Six of these hold a breaker's two plastic side shells against its middle frame for good; nobody opens it again. The shells' seats face outward, 32 mm apart, at the bottom of pockets 4.1 mm across whose mouths are 1.8 mm further out. The holes are 2.45 mm in the shells and 2.4 mm in the frame. Arc gas in a short circuit can pull one fastener with 70 N. Neighbouring devices touch the outer faces, so no metal may come within 1 mm of them. At 300,000 breakers a year that makes 1.8 million pieces.

A solid rivet would need a heavy blow on plastic seats. A tube needs only its edges rolled outward, so I cut it from 2 mm brass tube with a 0.3 mm wall and flare both ends in the closed housing. Brass C260 is ductile enough for that.

The tube's section is 1.6 mm², so 70 N gives 44 MPa. The flares are 3.5 mm across, which leaves room in the 4.1 mm pocket. Outside the 2.45 mm hole each bears on 4.9 mm² of plastic, at 14 MPa.

Each flare is 0.3 mm thick and ends 1.5 mm below the outer face, clear of the next device. Both ends are alike, so the blank can go in either way round.

The model, in build123d:

```python
"""Rivet."""

from build123d import *

RIVET_D, RIVET_WALL, RIVET_HEAD, RIVET_SEAT = 2, 0.3, 3.5, 16


def figure(*corners):
    """A polygon; a third number rounds that corner."""
    with BuildSketch() as sketch:
        Polygon(*[c[:2] for c in corners], align=None)
        for c in corners:
            if c[2:]:
                fillet(sketch.vertices().sort_by_distance((*c[:2], 0))[0], c[2])
    return sketch.sketch


def turned(section):
    with BuildPart() as part:
        with BuildSketch(Plane.XZ):
            add(figure(*section))
        revolve(axis=Axis.Z)
    return part.part


r, top = RIVET_D / 2, RIVET_SEAT + RIVET_WALL
half = [(r, RIVET_SEAT), (RIVET_HEAD / 2, RIVET_SEAT), (RIVET_HEAD / 2, top), (r - RIVET_WALL, top, 0.4)]

result = turned(half + [(c[0], -c[1], *c[2:]) for c in reversed(half)])
```
